This is the lower part of a case for a Raspberry Pi 3 Model B that streams from a sunny window sill, drawing about 4.5 W; one is needed a year. From the centre of the board's top face, with the network end at negative y, the board is 85 x 56 x 1.5 mm with holes at x ±24.5 and y -19 and 39; the network jack is at x -17.75 and two double USB stacks at x 1 and 19, power, video and audio open to the left at y 31.9, 10.5 and -11, a ribbon leaves right at y 27.8, and the memory card comes out underneath at the far end. A lid of 62 x 92 mm, centred at y -0.5, with a 58.4 x 88 mm locating lip, closes the tray 17.7 mm above the board and is pulled down at the board's holes, and a clamp presses the long sides with 20 N.

The tray is a plain box with many windows, so I print it in white PETG, standing on its floor. White takes up less sun. The outer bottom edge starts at 45° from the bed and only then rounds off, so it prints cleanly; the windows need supports.

The room inside is 58.8 x 88.4 mm, which gives the lid's lip 0.2 mm a side and leaves walls of 1.6 and 1.8 mm. Four posts of 6 mm hold the board 2.7 mm above a 2.1 mm floor. Their holes, 3 mm across and 4 mm deep, take M2 heat-set inserts, so the lid's screws clamp the board as well.

Each USB window is 13.6 x 5.8 mm, which passes the 12 x 4.5 mm plug. A notch through floor and far wall lets a fingernail draw the card.

For cooling, nine slots of 2 x 26 mm in the floor let air in, and nine of 2 x 10 mm high in the far wall let it out.

The model, in build123d:

```python
"""Tray. x and y run from the centre of the board; z = 0 is the top of the closed lid, 20.7 mm above the board's top face."""

from build123d import *

CUT = Mode.SUBTRACT
pi_l = 85
pi_t = 1.5
pi_holes = [(x, y) for y in (-19, 39) for x in (-24.5, 24.5)]
port_face = -pi_l / 2 - 2
jack_x = -17.75
jack_w = 16
jack_h = 13.5
usb_xs = (1, 19)
usb_zs = (3.3, 11.8)
usb_a_w = 12
usb_a_h = 4.5
power_y, hdmi_y, audio_y = 31.9, 10.5, -11
card_notch = 6  # a fingernail draws the card out from below
header_y = 10
header_pitch = 2.54
header_base = 2.5
plug_rows, plug_h = 6, 9  # on header pins 1 to 12
plug_y = header_y + (20 - plug_rows) / 2 * header_pitch
case_w, case_l, case_h, case_y, case_r, case_edge = 62, 92, 27, -0.5, 4.5, 2.2
side_wall, end_wall, floor_t, lid_t, inner_r = 1.6, 1.8, 2.1, 3, 2
board_top, post_d = -20.7, 6  # from the top of the lid
slot_count, slot_pitch, slot_w, slot_l, slot_y = 9, 4.5, 2, 26, 18  # air comes in through the floor
outlet_h, outlet_z = 10, -11  # and leaves high in the back wall
mouth = 0.3


def rounded(plane, w, h, r, *centres):
    """Rounded rectangles on a plane."""
    with BuildSketch(plane) as sketch:
        with Locations(*centres or [(0, 0)]):
            RectangleRounded(w, h, r)
    return sketch.sketch


def discs(plane, d, *centres):
    """Circles on a plane."""
    with BuildSketch(plane) as sketch:
        with Locations(*centres or [(0, 0)]):
            Circle(d / 2)
    return sketch.sketch


def lead_in(plane, d, *centres, into=1):
    """The cone that breaks the mouth of a bore; into is the way that the bore runs along the plane's normal."""
    with BuildPart() as cones:
        for centre in centres or [(0, 0)]:
            loft([discs(plane, d + 2 * mouth, centre), discs(plane.offset(into * (mouth + 0.1)), d - 0.2, centre)])
    return cones.part


def level(z):
    return Plane.XY.offset(z)


def across(y):
    """The plane at y, drawn in x and z; it extrudes toward -y."""
    return Plane.XZ.offset(-y)


def beside(x):
    """The plane at x, drawn in y and z; it extrudes toward +x."""
    return Plane.YZ.offset(x)


def case_room(z, less=0):
    return rounded(level(z), case_w - 2 * side_wall - 2 * less, case_l - 2 * end_wall - 2 * less, inner_r, (0, case_y))


floor, board_low = floor_t - case_h, board_top - pi_t
with BuildPart() as tray:
    extrude(rounded(level(-case_h), case_w, case_l, case_r, (0, case_y)), case_h - lid_t)
    chamfer(tray.edges().group_by(Axis.Z)[0], 1.6)  # the rounding starts from the bed at 45 degrees
    fillet(tray.edges().filter_by_position(Axis.Z, 1.5 - case_h, 1.7 - case_h), case_edge)
    extrude(case_room(floor), case_h, mode=CUT)
    extrude(discs(level(floor), post_d, *pi_holes), board_low - floor)
    extrude(discs(level(board_low), 3, *pi_holes), -4, mode=CUT)  # M2 heat-set inserts
    add(lead_in(level(board_low), 3, *pi_holes, into=-1), mode=CUT)
    front = across(port_face + 1)
    extrude(rounded(front, jack_w, jack_h - 0.5, 0.4, (jack_x, board_top + jack_h / 2)), 5, mode=CUT)
    extrude(rounded(front, usb_a_w + 1.6, usb_a_h + 1.3, 0.4, *[(x, board_top + z) for x in usb_xs for z in usb_zs]), 5, mode=CUT)
    # Power, video and audio on the left, the ribbon on the right, the memory card at the back
    left = beside(-case_w / 2)
    extrude(rounded(left, 11.5, 9, 1, (power_y, board_top + 1.5)), side_wall, mode=CUT)
    extrude(rounded(left, 16, 7.5, 1, (hdmi_y, board_top + 3.2)), side_wall, mode=CUT)
    extrude(discs(left, 7, (audio_y, board_top + 3)), side_wall, mode=CUT)
    extrude(rounded(beside(case_w / 2), 11, 4, 1, (plug_y, board_top + header_base + plug_h - 2)), -side_wall, mode=CUT)
    back = case_y + case_l / 2
    extrude(rounded(level(-case_h), 14, 2 * card_notch, 1.5, (0, back)), case_h + board_low + 0.4, mode=CUT)
    slot_xs = [slot_pitch * (k - (slot_count - 1) / 2) for k in range(slot_count)]
    extrude(rounded(level(floor), slot_w, slot_l, 0.9, *[(x, slot_y) for x in slot_xs]), -floor_t, mode=CUT)
    extrude(rounded(across(back), slot_w, outlet_h, 0.9, *[(x, outlet_z) for x in slot_xs]), end_wall, mode=CUT)

result = tray.part
```
